Along each side of a cart's deck, a strip fills the channel between the raised steel rim and the loose sheets of the loading area, and keeps those sheets in place.

Positions from the deck's middle, in mm:
- rim face at x = 1097.5; as welded it may stray by 1.5
- loose sheet's edge at x = 999
- next strips: one begins at y = 1000.25, the other ends at y = 69
- the steel plates below can be drilled and tapped anywhere along x = 1048, except within 140 of either end

The channel is 5 deep and nothing may stand above it. Boots, grit and the edges of dies will scrape the strip, and it gets wet now and then. It comes off whenever a hatch below it is opened. One pattern should serve the left and the right side. Quantity: 240 a year.

A surface that is scraped and gets wet rules out paint, so this is 304 stainless, laser-cut from 5 mm sheet to fill the channel's depth.

The width of 95.25 mm leaves 2 mm to the rim, enough for its 1.5 mm of stray, and 1.25 mm to the loose sheet. The length of 928.75 mm leaves 0.5 mm at the corner strip and 2 mm at the other end.

Two M5 countersunk screws hold it, at y = 280 and 850, so it comes off quickly. The cones open to 11.2 mm, which sinks the heads flush and leaves 2.15 mm of straight hole below.

Both holes lie on the strip's long centreline. So the same strip, moved straight across, fits the other side.

Left as the laser cuts them, the strip's edges are sharp and can cut the hands that lift it off. So its outer edges are ground to a break of 0.3 mm all round, above and below.

CAD program (CadQuery, mm):

```python
"""Side border."""

import cadquery as cq

LENGTH = 2300  # the deck is square
SKIN = 2.5  # sheet metal round the outside of the frame
EDGE_BREAK = 0.3  # ground on the cut edges that a hand meets
RIM_W, BORDER_W, RIM_GAP = 50, 100, 2  # the gap takes up what the welded frame strays
COVER_T = 5  # border and inlay
SEAM_Y, SEAM_GAP = 70, 2
HALF = LENGTH / 2
FACE = HALF - SKIN  # outer face of the frame
RECESS = FACE - RIM_W
INLAY = HALF - RIM_W - BORDER_W
BORDER_IN, BORDER_OUT = INLAY + 0.25, RECESS - RIM_GAP
BORDER_LINE = (BORDER_IN + BORDER_OUT) / 2
BORDER_SCREWS = [(BORDER_LINE, 850), (BORDER_LINE, 280)]
CLEAR = {3: 3.4, 4: 4.5, 5: 5.5, 6: 6.6, 8: 9, 10: 11, 12: 13.5, 16: 17.5, 20: 22}
SUNK_HEAD = 11.2  # ISO 10642 M5

SIDE_BORDER = (BORDER_IN, BORDER_OUT, SEAM_Y + SEAM_GAP / 2, INLAY - 0.25)
x0, x1, y0, y1 = SIDE_BORDER

strip = (
    cq.Workplane("XY", origin=(x0, y0, 0))
    .box(x1 - x0, y1 - y0, COVER_T, centered=False)
    .edges()
    .chamfer(EDGE_BREAK)  # before the holes, so that only the outer edges are broken
    .faces(">Z")
    .workplane(origin=(0, 0, 0))
    .pushPoints(BORDER_SCREWS)
    .cskHole(CLEAR[5], SUNK_HEAD, 90)
)

result = strip
```
